A spring balancer helps the shoulder of our palletizing arm. Two nested compression springs push on a piston, and the piston pulls a rod. Design that piston.

- **Springs:** the outer is Ø240 outside with 25 mm wire, the inner Ø180 with 20 mm wire. The inner spring's end stands 8 mm further forward than the outer's. They must not rub on each other or on the can.
- **Can:** Ø250 inside.
- **Rod:** it comes from the front at Ø50 and steps down to a Ø32 seat. Behind that is an M30 thread for a nut 46 mm across flats.

At full stroke the outer spring gives 17 kN and the inner 13 kN. The piston travels up to 178 mm from its upright position, many times an hour, in a closed and dry can. We build 200 balancers a year.

Everything here is round and centred on the rod, so the piston is turned from a sawn slug of C45.

The Ø238 flange carries the outer spring's end coil and clears the can by 6 mm all round. A Ø188.5 step, 8 mm high, centres that spring by its bore and is the seat of the inner one. A Ø138.5 pilot, up to 33 mm, centres the inner spring. Both have 1.5 mm play, and the springs stand 5 mm apart.

The rod's shoulder bears on the face round the Ø32 bore, and the nut pulls from behind. At 30 kN the nut's ring, which begins at Ø34 outside the bore's chamfer, sees 40 MPa. Taken as a beam across its diameter, the 18 mm flange alone carries about 725 N m at 65 MPa; the steps add to that. This is the mean, and the stress peaks at the edge of the bore: a plain 18 mm plate would see about 205 MPa there. C45 of this size yields at about 275 MPa, so the flange holds, and the steps lower the peak.

A Ø110 recess in the pilot saves about 1.4 kg of moving mass.

CAD program (build123d, mm):

```python
"""Piston. Carries both springs on their whole end coils"""

import math
from build123d import *

EDGE = 0.5
ROD_D = 50
PISTON_T = 18
SPRINGS = {"Outer": dict(wire=25, outer=240, coils=7.5, free=604, step=0), "Inner": dict(wire=20, outer=180, coils=9.5, free=574, step=8)}
SPRING_PLAY = 1.5
SPRING_PILOT = 33
SEAT_RECESS = 110
ORIGIN = ((0, 0),)


def spot(axis, at, h):
    """The point that lies at h along an axis; at is (y, z), (x, z) or (x, y)."""
    return Vector({"x": (h, *at), "y": (at[0], h, at[1]), "z": (*at, h)}[axis])


def outline(corners, inset=0):
    """A closed line through corners (a, b, radius), moved inward by inset."""
    points = [Vector(c[:2]) for c in corners]
    hand = math.copysign(1, sum(p.cross(q).Z for p, q in zip(points, points[1:] + points[:1])))
    turns = []
    for k, corner in enumerate(corners):
        u, v = (points[k] - points[k - 1]).normalized(), (points[(k + 1) % len(points)] - points[k]).normalized()
        angle = math.atan2(u.cross(v).Z, u.dot(v)) * hand
        inward = Vector(0, 0, hand).cross((u + v).normalized())
        tip = points[k] + inward * (inset / math.cos(angle / 2))
        r = max(corner[2] - math.copysign(1, angle) * inset, 0.5) if len(corner) > 2 and corner[2] else 0
        leg = r * abs(math.tan(angle / 2))
        turns.append((tip - u * leg, tip + inward * math.copysign(r / math.cos(angle / 2) - r, angle), tip + v * leg, r))
    edges = []
    for k, (a, m, b, r) in enumerate(turns):
        edges += [Edge.make_line(turns[k - 1][2], a)] + ([Edge.make_three_point_arc(a, m, b)] if r else [])
    return Wire(edges)


def turned(profile, axis="z", at=ORIGIN, mode=Mode.ADD):
    """A profile of (radius, h, corner radius) revolved at each place."""
    solid = Solid.revolve(Plane.XZ * Face(outline(profile)), 360, Axis.Z)
    across = {"x": (0, 0.28, 0.96), "y": (0.96, 0, 0.28), "z": (0.96, 0.28, 0)}[axis]
    add([Plane(spot(axis, p, 0), across, spot(axis, (0, 0), 1)) * solid for p in at], mode=mode)


def stepped(start, outside, inside=(), edge=EDGE):
    """The profile of a turned piece from its steps (diameter, up to z), with every outer corner chamfered."""
    def side(steps):
        return [p for (d, z), z0 in zip(steps, [start] + [s[1] for s in steps]) for p in ((d / 2, z0), (d / 2, z))]

    end, inside = outside[-1][1], list(inside)
    points = [Vector(p) for p in side(outside) + side(inside if inside and inside[-1][1] == end else inside + [(0, end)])[::-1]]
    profile = []
    for k, p in enumerate(points):
        u, v = p - points[k - 1], points[(k + 1) % len(points)] - p
        if edge and p.X and u.cross(v).Z > 0 and min(u.length, v.length) > 2 * edge:
            profile += [p - u.normalized() * edge, p + v.normalized() * edge]
        else:
            profile.append(p)
    return [(p.X, p.Y) for p in profile]


def spring_steps():
    """The two steps that centre the springs by their bores."""
    outer, inner = (s["outer"] - 2 * s["wire"] - SPRING_PLAY for s in SPRINGS.values())
    return [(outer, SPRINGS["Inner"]["step"]), (inner, SPRING_PILOT)]


with BuildPart() as p:
    turned(stepped(-PISTON_T, [(SPRINGS["Outer"]["outer"] - 2, 0), *spring_steps()], [(32, 0), (ROD_D + 2, 8), (SEAT_RECESS, SPRING_PILOT)], 1))

result = p.part
```
